We need a tray in which the power distribution board of a cleaning drone is potted, because its bay is open to spray. Take the deck under the tray as z = 0. The board is round, 124 mm across and 3.2 mm thick, and its underside lies at z = 5.5. Four standoffs, 4.2 mm across, rise from the deck to the board on a 54 mm radius, at 30, 150, 210 and 330°. An M3 screw with a 5.7 mm head goes down into each through a 3.2 mm hole in the board. Solder pins reach 2 mm below the board. The resin is poured from above and must cover the board by 4 mm, but must stay out of the standoffs' holes. Tray and board come out together through a round hatch of 150 mm. The tray carries only the board and its resin. We build 150 a year.

The tray is a mould that stays on the board, so it needs thin walls and a tight floor rather than strength. At 150 a year I print it in PA12 powder, which needs no tool.

The inside is 126 mm across, 1 mm clear of the board all round, which lets resin flow under it without wasting much. Walls and floor are 1.2 mm. That makes the outside 128.4 mm, which passes the hatch. The solder pins end 2.3 mm above the floor.

Resin has to reach z = 12.7, so the rim stands at 13.7 and leaves 1 mm against spilling. Four bosses, 8 mm across and 5.5 mm high, carry the board. Their 4.6 mm holes slip over the standoffs with 0.2 mm all round and keep the resin off them from below. They can't stop resin that runs down the board's screw holes from above. So before pouring, each hole needs a silicone plug, 8 mm across and 6 mm high, with a stem pressed into the hole. It stands 2 mm out of the resin, is pulled once that has set, and leaves room for the screw's head.

The model, in OpenSCAD:

```openscad
// Board tray. The board lies on four bosses, which slip over the standoffs; z = 0 is the deck.

$fn = 96;
eps = 0.01;

BOARD_R = 62;
BOARD_T = 3.2;
BOARD_LIFT = 5.5;
BOARD_HOLE_R = 54;
BOARD_HOLES = [for (a = [30, 150, 210, 330]) BOARD_HOLE_R * [cos(a), sin(a)]];

// the board is potted in a tray
POT_WALL = 1.2;
POT_GAP = 1;
POT_COVER = 4;
POT_BOSS = 8;

STANDOFF_D = 4.2;
POT_R = BOARD_R + POT_GAP;
POT_H = BOARD_LIFT + BOARD_T + POT_COVER;

module pot() {
    difference() {
        cylinder(r = POT_R + POT_WALL, h = POT_H + 1, $fn = 288);
        translate([0, 0, POT_WALL])
            cylinder(r = POT_R, h = POT_H, $fn = 288);
    }
}

module tray() {
    difference() {
        union() {
            pot();
            for (p = BOARD_HOLES)
                translate(p)
                    cylinder(d = POT_BOSS, h = BOARD_LIFT);
        }
        for (p = BOARD_HOLES)
            translate([p.x, p.y, -eps])
                cylinder(r = STANDOFF_D / 2 + 0.2, h = BOARD_LIFT + 2 * eps);
    }
}

tray();
```
